This side wall guards the right wheels of a 1.35 kg combat robot against weapon blows. Measure x outward from its inner face, y rearward from the front axle, z from the ground.

- Stands on a floor plate at z 4.5; 3 mm screws from below at (x, y) 4.35, -21; 6.35, 49; 6.35, 149.
- Lid, z 35 to 36.5, reaches x 3.7.
- Front axle head, 7 diameter, reaches x 1.7 at y 0, z 20.65.
- Flanged bush, 8 outside, 5 long under its flange, at y 120, z 20.65; wheel load up to 13 N.
- Spacers with M3 threads meet the inner face at y 49 and 81, z 20.65; a block for a 3.5 mm screw at y 158, z 12.
- Steel flange, inner face x 8.7, ends at y 2; 3.5 mm screws at (y, z) -5, 31 and -7, 11. Ahead, its bend runs from y -42 at z 4.5 to y -6 at z 36.5.
- Rear wall seat y 166.5; screws x 6.35, z 20 and 30.
- Overall width allows x 15. One yearly.

A wall that is struck should dent and spring back, and it must also hold screws in its edges. Polyethylene sheet 12.7 mm thick does both at low mass. It is milled from both faces, and the edge pilots are drilled in a jig.

Four pockets in the inner face, 8 mm deep, save mass and leave a 4.7 mm outer skin. Solid material stays round the axles, spacers and screws.

The top edge has a 4 mm wide rebate, so the lid lies flush with 0.3 mm to spare. The front is cut back to x 8.7 for the steel flange, and its nose slopes to stay behind the flange's bend.

The bush seat is 7.95 mm for a press fit. A 7.2 mm pocket, 2.2 mm deep, steadies the front axle's head. Screw heads on the outer face sit in 3.2 mm deep counterbores, where a passing blow is less likely to shear them.

The part in FreeCAD (millimetres):

```python
"""Right rail: the left one mirrored, so outward is -x here, from the inner face at x = 0 to the outer face at x = -12.7."""

import FreeCAD as App
import Part
from FreeCAD import Vector

PILOT_3 = 2.3
PILOT_35 = 2.7
CLEAR_M3, CLEAR_35 = 3.4, 4.0
BORE_M3, BORE_35, BORE_DEPTH = 6.5, 7.5, 3.2  # counterbores in the rails and the rear wall
PILOT_DEPTH = 11.5
WALL_PILOT_DEPTH = 12.5
LEAD_IN = 0.4  # chamfer on bores that take a pin or spigot
GAP = 0.5
WIDTH = 184
RAIL_T = 12.7  # 1/2 in polyethylene sheet
RAIL_X = WIDTH / 2 - RAIL_T  # inner face
GROUND_GAP = 3
FLOOR_T, LID_T = 1.5, 1.5
FLOOR_TOP = GROUND_GAP + FLOOR_T
RAIL_H = 32
TOP = FLOOR_TOP + RAIL_H
LID_Z = TOP - LID_T
REAR_Y = 165
LID_X, LID_GAP = 83, 0.3
WHEEL_D = 41.3
AXLE_Z = WHEEL_D / 2
WHEELBASE = 120
PLATE_X, PLATE_T = 55, 3  # inner face of a motor plate
PLATE_OUT = PLATE_X + PLATE_T
RAIL_BUSH = (6, 8, 6, 12)
AXLE_L = 20
AXLE_HEAD_D = 7
AXLE_HEAD_H = 3
SPACER_YS = (49, 81)
WEDGE_T = 2
WEDGE_X = 90
FLANGE_SCREWS = ((-5, 31), (-7, 11))
REBATE_X, REBATE_END_Y = WEDGE_X - WEDGE_T, 4  # the flange is let into the rail
RAIL_NOSE_YS = (-38, -5.5)  # at the bottom and at the top
CORNER_Y = 158
CORNER_RAIL_Z = 12
RAIL_POCKETS, POCKET_DEPTH, POCKET_Z, POCKET_R = ((8, 42), (55, 75), (88, 111), (129, 143)), 8, (9, 31), 4
RAIL_MID_X = RAIL_X + RAIL_T / 2
RAIL_FLOOR_SCREWS = (((RAIL_X + REBATE_X) / 2, -21), (RAIL_MID_X, SPACER_YS[0]), (RAIL_MID_X, 149))
REAR_SCREW_ZS = (20, 30)
REAR_REBATE = 1.5

RAIL_END_Y = REAR_Y + REAR_REBATE
RAIL_PROFILE = ((RAIL_NOSE_YS[0], FLOOR_TOP), (RAIL_END_Y, FLOOR_TOP), (RAIL_END_Y, TOP), (RAIL_NOSE_YS[1], TOP), (RAIL_NOSE_YS[0], FLOOR_TOP + 3))
LID_REBATE_W = LID_X + LID_GAP - RAIL_X
AXLE_SEATS = ((0, AXLE_HEAD_D + 0.2, PLATE_OUT + AXLE_L + AXLE_HEAD_H + GAP - RAIL_X),  # y, diameter and depth: steadies the front axle's head
              (WHEELBASE, RAIL_BUSH[1] - 0.05, RAIL_BUSH[2]))  # a press fit for the rear hub's bush


def make_left_rail():
    """Its inner face lies on x = 0."""
    points = [Vector(0, y, z) for y, z in RAIL_PROFILE]
    rail = Part.Face(Part.makePolygon(points + points[:1])).extrude(Vector(RAIL_T, 0, 0))

    # rebate for the lid
    rail = rail.cut(Part.makeBox(2 * LID_REBATE_W, 3 * REAR_Y, RAIL_H, Vector(-LID_REBATE_W, -1.5 * REAR_Y, LID_Z)))
    # rebate for the wedge's flange
    rail = rail.cut(Part.makeBox(RAIL_T, REAR_Y, 2 * TOP, Vector(REBATE_X - RAIL_X, REBATE_END_Y - REAR_Y, 0)))

    # lightening pockets
    for low, high in RAIL_POCKETS:
        pocket = Part.makeBox(POCKET_DEPTH, high - low, POCKET_Z[1] - POCKET_Z[0], Vector(0, low, POCKET_Z[0]))
        corners = [e for e in pocket.Edges if e.BoundBox.XLength > POCKET_DEPTH / 2]
        rail = rail.cut(pocket.makeFillet(POCKET_R, corners))

    for y, d, depth in AXLE_SEATS:
        rail = rail.cut(Part.makeCylinder(d / 2, depth, Vector(0, y, AXLE_Z), Vector(1, 0, 0)))
    # the seats' mouths are the only full circles on the inner face so far
    mouths = [e for e in rail.Edges
              if isinstance(e.Curve, Part.Circle) and len(e.Vertexes) == 1 and abs(e.CenterOfMass.x) < 0.01]
    rail = rail.makeChamfer(LEAD_IN, mouths)

    bores = [(y, AXLE_Z, CLEAR_M3, BORE_M3) for y in SPACER_YS]
    bores.append((CORNER_Y, CORNER_RAIL_Z, CLEAR_35, BORE_35))
    for y, z, clear, bore in bores:
        rail = rail.cut(Part.makeCylinder(clear / 2, RAIL_T + 2, Vector(-1, y, z), Vector(1, 0, 0)))
        rail = rail.cut(Part.makeCylinder(bore / 2, BORE_DEPTH, Vector(RAIL_T, y, z), Vector(-1, 0, 0)))

    for y, z in FLANGE_SCREWS:
        rail = rail.cut(Part.makeCylinder(PILOT_35 / 2, RAIL_T + 2, Vector(-1, y, z), Vector(1, 0, 0)))
    for x, y in RAIL_FLOOR_SCREWS:
        rail = rail.cut(Part.makeCylinder(PILOT_3 / 2, PILOT_DEPTH, Vector(x - RAIL_X, y, FLOOR_TOP)))
    for z in REAR_SCREW_ZS:
        rail = rail.cut(Part.makeCylinder(PILOT_35 / 2, WALL_PILOT_DEPTH, Vector(RAIL_T / 2, RAIL_END_Y, z), Vector(0, -1, 0)))
    return rail


result = make_left_rail().mirror(Vector(0, 0, 0), Vector(1, 0, 0))
Part.show(result)
```
